In a robot's shoulder, a motor and a flat bundle of leads and hoses turn inside a fixed steel sleeve. This part keeps the leads from chafing on the steel.
- Sleeve: 93 mm bore, 28 mm deep from its outer face, which is the datum.
- Three M3 threads in that face, on a 102 mm circle. Other screw heads begin 55.7 mm from the axis.
- Leads, their posts and ties, and the motor's corners reach 44 mm from the axis. They turn ±120° at up to 336°/s.
- Outside the sleeve the leads bend away toward a clip.
- Greased cable sleeves, up to 70 °C, no maintenance.
- 1,000 are needed each year.

Only 2.5 mm lies between the leads' ties and the steel, so the lining must be thin as well as slippery. Acetal slides well on cable sleeves and turns cleanly to a thin wall. I turn it from tube: 92.8 mm outside, 90 mm inside, a wall of 1.4 mm. That leaves 1 mm to the ties.

It is as deep as the sleeve, 28 mm, so no steel edge is left inside. So thin a tube can't hold itself in place. A collar 3 mm thick and 109 mm across lies on the sleeve's outer face, takes three M3 screws, and stays 1.2 mm clear of the neighbouring heads.

The leads bend at the mouth, so its edge there has a 2 mm chamfer; the inner end has 0.5 mm. A mould would save little on so simple a ring at this volume.

The model, in build123d:

```python
"""J2 liner. z counts outward from the robot's middle plane; the sleeve's outer face, the datum, lies at z = 81."""

import math
from collections import namedtuple
from build123d import *

LEAD = 0.5  # lead-in chamfer
Thread = namedtuple("Thread", "pitch core clear head key")
METRIC = {3: Thread(0.5, 2.5, 3.4, 5.5, 2.5), 4: Thread(0.7, 3.3, 4.5, 7, 3), 5: Thread(0.8, 4.2, 5.5, 8.5, 4),
          6: Thread(1, 5, 6.6, 10, 5), 8: Thread(1.25, 6.8, 9, 13, 6), 16: Thread(1.5, 14.5, 16.2, 24, 14)}
Bearing = namedtuple("Bearing", "bore outside width")
BEARINGS = {"685": Bearing(5, 11, 5), "688": Bearing(8, 16, 5), "688 open": Bearing(8, 16, 4), "6900": Bearing(10, 22, 6),
            "6806": Bearing(30, 42, 7), "6810": Bearing(50, 65, 7), "6820": Bearing(100, 125, 13)}
SHOULDER_FLOOR = 76
Trunnion = namedtuple("Trunnion", "bearing play spigot bore flange thick pcd n m")
J2_TRUNNION = Trunnion("6820", 0.023, 107, 93, 132, 5, 120, 6, 5)
J2_LINER = (90, 109, 102)  # bore, flange, screw circle
ARM_SIDE = 66
TUBE_COLLAR = 3
Holes = namedtuple("Holes", "places d depth kind")  # kind: drill, ream, sink (flat floor), tap (blind), thread (through) or back (a seat on a wall's far side)
Bore = namedtuple("Bore", "place steps")  # steps from the mouth: (diameter, depth) or (diameter, depth, fit)
Pocket = namedtuple("Pocket", "place corners depth")
Slot = namedtuple("Slot", "place length width depth")  # round-ended, along the place's x
Groove = namedtuple("Groove", "place radius start end width depth")  # an arc about the place, between the middles of its round ends
Skim = namedtuple("Skim", "place corners")  # all above this plane is faced off


def above(z, x=0, y=0):
    return Location((x, y, z))


def spots(side, level, points):
    return [side(level, *point) for point in points]


def polar(pcd, n, start=0):
    return around(pcd, [start + 360 * k / n for k in range(n)])


def around(pcd, angles):
    return [(pcd / 2 * math.cos(math.radians(a)), pcd / 2 * math.sin(math.radians(a))) for a in angles]


def clear(m):
    return METRIC[m].clear


def grown(corners, by):
    return [(x, y, r + by) for x, y, r in corners]


def arcs(corners):
    """Start, middle and end of the arc at each corner of an outline, and its radius."""
    normals = [math.atan2(b[1] - a[1], b[0] - a[0]) - math.acos((a[2] - b[2]) / math.dist(a[:2], b[:2])) for a, b in zip(corners, [*corners[1:], corners[0]])]
    found = []
    for k, (x, y, r) in enumerate(corners):
        start = normals[k - 1]
        turn = (normals[k] - start) % math.tau if r > 0 else -((start - normals[k]) % math.tau)
        found.append((*[(x + r * math.cos(start + f * turn), y + r * math.sin(start + f * turn)) for f in (0, 0.5, 1)], r))
    return found


def outline(corners, grow=0):
    with BuildSketch() as sketch:
        if len(corners) == 1:
            with Locations(corners[0][:2]):
                Circle(corners[0][2] + grow)
        else:
            bends = arcs(grown(corners, grow))
            with BuildLine():
                for before, (start, middle, end, _) in zip([bends[-1], *bends], bends):
                    Line(before[2], start)
                    ThreePointArc(start, middle, end)
            make_face()
    return sketch.sketch


def prism(corners, place, z0, z1, grow=0, draft=0):
    """An outline carried from z0 to z1 along a place's axis. It has its size at z = 0 and narrows outward by the draft."""
    ends = [place * Pos(0, 0, z) * outline(corners, grow - draft * z).face() for z in (z0, z1)]
    with BuildPart() as solid:
        if draft:
            loft(ends, ruled=True)
        else:
            extrude(ends[0], z1 - z0, dir=place.z_axis.direction)
    return solid.part


def broken(profile):
    """A half section (diameter, z) with its chamfers, given as a third figure, drawn out."""
    points = []
    for k, (d, z, *edge) in enumerate(profile):
        for other in (profile[k - 1], profile[(k + 1) % len(profile)]) if edge else ():
            f = edge[0] / math.hypot((other[0] - d) / 2, other[1] - z)
            points.append((d + (other[0] - d) * f, z + (other[1] - z) * f))
        if not edge:
            points.append((d, z))
    return points


def turned(profile):
    with BuildPart() as solid:
        with BuildSketch(Plane.XZ):
            with BuildLine():
                Polyline(*[(d / 2, z) for d, z in broken(profile)], close=True)
            make_face()
        revolve(axis=Axis.Z)
    return solid.part


def pillars(places, d, z0, z1, draft=0):
    pillar = turned([(0, z0), (d - 2 * draft * z0, z0), (d - 2 * draft * z1, z1), (0, z1)])
    return [place * pillar for place in places]


def drilled_depth(holes):
    return holes.depth + {"tap": 2 * METRIC.get(holes.d, METRIC[3]).pitch, "ream": 1}.get(holes.kind, 0)


def waste(feature):
    """What a machined feature takes away."""
    if isinstance(feature, Skim):
        return pillars([feature.place], 900, 0, 10)
    if isinstance(feature, Pocket):
        return [prism(feature.corners, feature.place, -feature.depth, 1)]
    if isinstance(feature, Slot):
        reach = (feature.length - feature.width) / 2
        return [prism([(x, 0, feature.width / 2) for x in (reach, -reach)], feature.place, -feature.depth, 1)]
    if isinstance(feature, Groove):
        place, r, start, end, width, depth = feature
        with BuildPart() as groove:
            with BuildSketch():
                with BuildLine(mode=Mode.PRIVATE):
                    middle = CenterArc((0, 0), r, start, end - start)
                SlotArc(middle, width)
            extrude(amount=depth, both=True)
        return [place * groove.part]
    if isinstance(feature, Bore):
        profile, top = [(0, 0)], 0
        for d, depth, *fit in feature.steps:
            profile += [(d + 2 * LEAD, top), (d, top - LEAD)] if fit else [(d, top)]
            profile.append((d, top := -depth))
        return [feature.place * turned([*profile, (0, top)])]
    d, depth = feature.d, feature.depth
    core = {"tap": METRIC.get(d, METRIC[3]).core, "ream": d - 0.2}.get(feature.kind)
    runout = [(core, -depth), (core, -drilled_depth(feature))] if core else []
    mouth = [(d + 0.6, 0), (d, -0.3)] if feature.kind == "ream" else [(d, 0)]
    hole = turned([(0, 0), *mouth, (d, -depth), *runout, (0, -drilled_depth(feature))])
    return [place * hole for place in feature.places]


def machine(features):
    """Cuts faces, then seats, then holes from the part being built."""
    for kinds in (Skim, (Bore, Pocket, Slot, Groove), Holes):
        if cuts := [solid for feature in features.values() if isinstance(feature, kinds) for solid in waste(feature)]:
            add(cuts, mode=Mode.SUBTRACT)


J2_MOUTH = SHOULDER_FLOOR + J2_TRUNNION.thick
J2_LINER_SCREWS = polar(J2_LINER[2], 3)
J2_LINER_PROFILE = [(J2_LINER[0], ARM_SIDE - BEARINGS["6820"].width, LEAD), (J2_TRUNNION.bore - 0.2, ARM_SIDE - BEARINGS["6820"].width, 0.3), (J2_TRUNNION.bore - 0.2, J2_MOUTH),
                    (J2_LINER[1], J2_MOUTH), (J2_LINER[1], J2_MOUTH + TUBE_COLLAR), (J2_LINER[0], J2_MOUTH + TUBE_COLLAR, 2)]
J2_LINER_CUTS = {"screws": Holes(spots(above, J2_MOUTH + TUBE_COLLAR, J2_LINER_SCREWS), clear(3), TUBE_COLLAR, "drill")}
profile = J2_LINER_PROFILE
features = J2_LINER_CUTS

with BuildPart() as piece:
    add(turned(profile))
    machine(features or {})

result = piece.part
```
